At the tip of a robot's hand a small reducer stands on a motor plate, and this ring encloses it, clamps the plate to the hand, and holds the reference hole for the last axis. Zero is the plate's front face, forward positive: the plate is Ø113 with a centring rim of Ø88, 3 high; M4 screws pass it at six places on Ø98, and a Ø4 pin stands on that circle midway between two of them, 5.5 mm proud. The reducer is Ø79 up to +12, with screw heads out to Ø78 up to +16, then Ø63; the rotating tool flange, Ø88, begins at +24, and a Ø4 setting pin comes through it at radius 37, in line with the next screw anticlockwise from the fixed pin, seen from the front. The joint sees up to 137 N m of tilt in coolant mist, low weight matters, and 150 are needed a year.

This piece sits at the far end of the arm, so I turn it from hollow 6061-T6 bar, drill it on the mill and paint it. The load allows that: six M4 at 4 kN hold 6 × 4,000 × 0.049 / 2 = 590 N m before the joint opens, against 137.

A recess of Ø88 centres the ring on the plate's rim. It is 3.5 deep, half a millimetre more than the rim is high, so the ring seats on the plate's face and not on the rim. Above it the bore is Ø80, which clears the reducer's flange and its screw heads. A roof from +17 to +23 closes in to Ø64 round the reducer's body and stays 1 mm off the tool flange.

Outside, a step at +15 carries the counterbored M4 heads, and above it the ring narrows to Ø88, flush with the tool flange. The setting hole is reamed 4 deep into the 6 mm roof, so it stays blind. The hole for the fixed pin is held to 0.015 mm, since it sets the zero of the axis.

The model, in CadQuery:

```python
"""Nose ring. z points forward, as in the brief, but the plate's front face, the brief's zero, lies at z = 124."""

import math
import cadquery as cq

CLEARANCE = 4.5  # M4
COUNTERBORE = 8
LEAD_IN = 0.6  # chamfer of bores and spigots

# the bought reducer
J6_SEAT = 124
J6_FLANGE = 136
J6_FLANGE_D = 79
J6_BODY_D = 63

NOSE_SCREWS_D, NOSE_SCREWS_HEAD, NOSE_SCREWS_JOINT = 98, 134, 115
NOSE_RING_D = 110
NOSE_RING_STEP = 139
NOSE_RING_END = 147
FLANGE_D = 88
J6_REGISTER = (88, 3)  # a rim on the motor plate: the reducer is centred inside it and the nose ring outside
J6_ZERO, J6_ZERO_PIN = [(0, 37)], 4
NOSE_DOWEL_D, NOSE_DOWEL_LENGTH = 4, 20  # through the motor plate: it clocks the nose ring's zero pin hole to the hand
NOSE_DOWEL_AT = (49 * math.cos(math.radians(60)), 49 * math.sin(math.radians(60)))
NOSE_DOWEL_END = (NOSE_SCREWS_JOINT + J6_SEAT) / 2 + NOSE_DOWEL_LENGTH / 2 + 1
J6_RIM = J6_SEAT + J6_REGISTER[1]


def level(z):
    return cq.Workplane("XY", origin=(0, 0, z))


# outside: the screwed flange and the spigot in front of it
ring = (
    level(J6_SEAT)
    .circle(NOSE_RING_D / 2)
    .extrude(NOSE_RING_STEP - J6_SEAT)
    .faces("<Z").edges().chamfer(1.5)
    .faces(">Z").edges().chamfer(1)
)
spigot = (
    level(NOSE_RING_STEP)
    .circle(FLANGE_D / 2)
    .extrude(NOSE_RING_END - NOSE_RING_STEP)
    .faces(">Z").edges().chamfer(LEAD_IN)
)
ring = ring.union(spigot)

# inside: the register, the room for the reducer's flange and the bore for its body
ring = (
    ring
    .copyWorkplane(level(J6_SEAT))
    .circle(J6_BODY_D / 2 + 0.5)
    .cutBlind(NOSE_RING_END - J6_SEAT)
    .copyWorkplane(level(J6_SEAT))
    .circle(J6_FLANGE_D / 2 + 0.5)
    .cutBlind(J6_FLANGE + 5 - J6_SEAT)
    .copyWorkplane(level(J6_SEAT))
    .circle(J6_REGISTER[0] / 2)
    .cutBlind(J6_RIM + 0.5 - J6_SEAT)
)
ring = ring.faces("<Z").edges(cq.selectors.RadiusNthSelector(0)).chamfer(LEAD_IN)

# counterbores and screw holes
ring = (
    ring
    .copyWorkplane(level(NOSE_RING_STEP))
    .polarArray(NOSE_SCREWS_D / 2, 30, 360, 6)
    .cboreHole(CLEARANCE, COUNTERBORE, NOSE_RING_STEP - NOSE_SCREWS_HEAD)
)

# dowel hole
ring = (
    ring
    .copyWorkplane(level(J6_SEAT))
    .moveTo(*NOSE_DOWEL_AT)
    .circle(NOSE_DOWEL_D / 2)
    .cutBlind(NOSE_DOWEL_END - J6_SEAT)
)

# zero pin hole
ring = (
    ring
    .copyWorkplane(level(NOSE_RING_END))
    .pushPoints(J6_ZERO)
    .hole(J6_ZERO_PIN, 4)
)

result = ring
```
